Design the cover that shuts off the soldered joints behind a motor's winding from the metal round them, holds two plug sockets and stops the stator pack from creeping rearward. 8,000 a year; 565 V bus, up to 140 °C.

Zero is the pack's rear face; distances run rearward, angles anticlockwise seen from the front.

- Case bore: 82 mm.
- Pack: a notch 3.1 mm wide in its rim at 180°, floor at 39.3 mm radius. Its length varies by up to half a 0.5 mm sheet.
- Winding end ring: 78.8 mm across.
- Joints: at 37.4 mm radius, up to 13.5 mm.
- Rear shield: a rim at 16 mm, about 76 mm inside; a web at 20.5 mm; a bearing hub 43 mm across.
- Snap-in sockets for a 1.3 mm panel: 7 x 12.4 mm at 285° and 7 x 9.4 mm at 140°, both at 29.2 mm radius with the 7 mm side radial, each with a catch 3 mm wide that stands 0.5 mm outward.

The cover is a stepped ring of PPS-GF40, injection moulded, because it has to insulate and stay stiff at 140 °C.

Its skirt is 81.8 mm across and stands on the pack. It ends 15.3 mm back, 0.7 mm short of the shield's rim. That gap absorbs the variation in pack length, and the rim then stops cover and pack together. The 1.3 mm wall passes outside the winding's end ring, and the skirt's roof stays 0.5 mm above the joints.

Inside the shield's rim, a deck 74.8 mm across steps back to 19.8 mm, which leaves 0.7 mm to the web. A 47 mm hole clears the bearing hub. The deck is 1.3 mm thick, as the sockets need, and each window has a side notch for the catch.

A finger 2.9 mm wide enters the pack's notch, so the sockets always face their places. A flat on the skirt keeps the gate's remnant off the case.

CAD program (build123d, mm):

```python
"""Terminal cover. Stands on the pack's rear face at z = 0; z runs forward, so all but the finger lies at negative z. It shuts the soldered joints off from the case and the shield, carries the two sockets, and stops the pack rearward."""

from build123d import *

FLANGE_T = 10
CASE_L = 91
CASE_END = -FLANGE_T - CASE_L
STATOR_BORE = 82
REGISTER_L = 5
SHEET, SHEETS, STACK_FRONT = 0.5, 80, -40
STACK_L = SHEET * SHEETS
STACK_REAR = STACK_FRONT - STACK_L
DOWEL_D = 3
NOTCH_W = DOWEL_D + 0.1
TERMINAL_WALL, TERMINAL_PLAY, TERMINAL_END_PLAY, FINGER_L = 1.3, 0.1, 0.7, 3  # the pack is stacked to height within half a sheet
GATE_FLAT = 0.3  # on the skirt, so that the gate's vestige clears the case
SKIRT_H = STACK_REAR - CASE_END - REGISTER_L - TERMINAL_END_PLAY
DECK_H, DECK_OD, DECK_ID = 18.5, 74.8, 47  # height of its inner face
POLE_PITCH = 3
PANEL_SOCKET_R = 29.2
PHASE_SOCKET, SENSOR_SOCKET = (3, 285), (2, 140)  # poles and angle
PANEL_SOCKET_T = 7
LATCH_W = 3
LATCH_T = 0.8


def outline(points, plane=Plane.XY):
    """A closed outline; a third number rounds that corner."""
    with BuildSketch(plane) as sketch:
        Polygon(*[point[:2] for point in points], align=None)
        for x, y, *radius in points:
            if radius:
                fillet(sketch.vertices().sort_by_distance((x, y, 0))[0], radius[0])
    return sketch.sketch


def half_section(points):
    """Radius and height, to be revolved about z."""
    return outline(points, Plane.XZ)


def plug_width(poles):
    return poles * POLE_PITCH + 0.8


def socket_width(poles):
    return plug_width(poles) + 2.6


rim, deck, wall, lean = STATOR_BORE / 2 - TERMINAL_PLAY, DECK_OD / 2, TERMINAL_WALL, 0.15
with BuildPart() as cover:
    revolve(half_section([
        (rim - wall, 0), (rim, 0), (rim - lean, -SKIRT_H, 0.6), (deck, -SKIRT_H, 0.4), (deck - lean, -DECK_H - wall, 1), (DECK_ID / 2, -DECK_H - wall),
        (DECK_ID / 2 + 0.05, -DECK_H), (deck - lean - wall, -DECK_H, 0.5), (deck - wall, wall - SKIRT_H, 1), (rim - lean - wall, wall - SKIRT_H, 0.5),
    ]), Axis.Z)
    gate_flat = [(rim - GATE_FLAT, 0), (rim - GATE_FLAT - lean, -SKIRT_H), (rim + 1, -SKIRT_H), (rim + 1, 0)]
    extrude(outline(gate_flat, Plane.XZ), rim, both=True, mode=Mode.SUBTRACT)
    with BuildSketch():  # a finger in the pack's notch clocks it
        with Locations((wall / 2 - rim + 0.01, 0)):
            Rectangle(wall - 0.1, NOTCH_W - 2 * TERMINAL_PLAY)
    extrude(amount=FINGER_L, taper=2)
    with BuildSketch(Plane.XY.offset(-DECK_H)):  # windows, each with a way for its socket's catch
        for poles, angle in (PHASE_SOCKET, SENSOR_SOCKET):
            with PolarLocations(PANEL_SOCKET_R, 1, angle):
                Rectangle(PANEL_SOCKET_T + 2 * TERMINAL_PLAY, socket_width(poles) + 2 * TERMINAL_PLAY)
                Rectangle(PANEL_SOCKET_T / 2 + LATCH_T + TERMINAL_PLAY, LATCH_W + 2 * TERMINAL_PLAY, align=(Align.MIN, Align.CENTER))
    extrude(amount=-wall, taper=1, mode=Mode.SUBTRACT)

result = cover.part
```
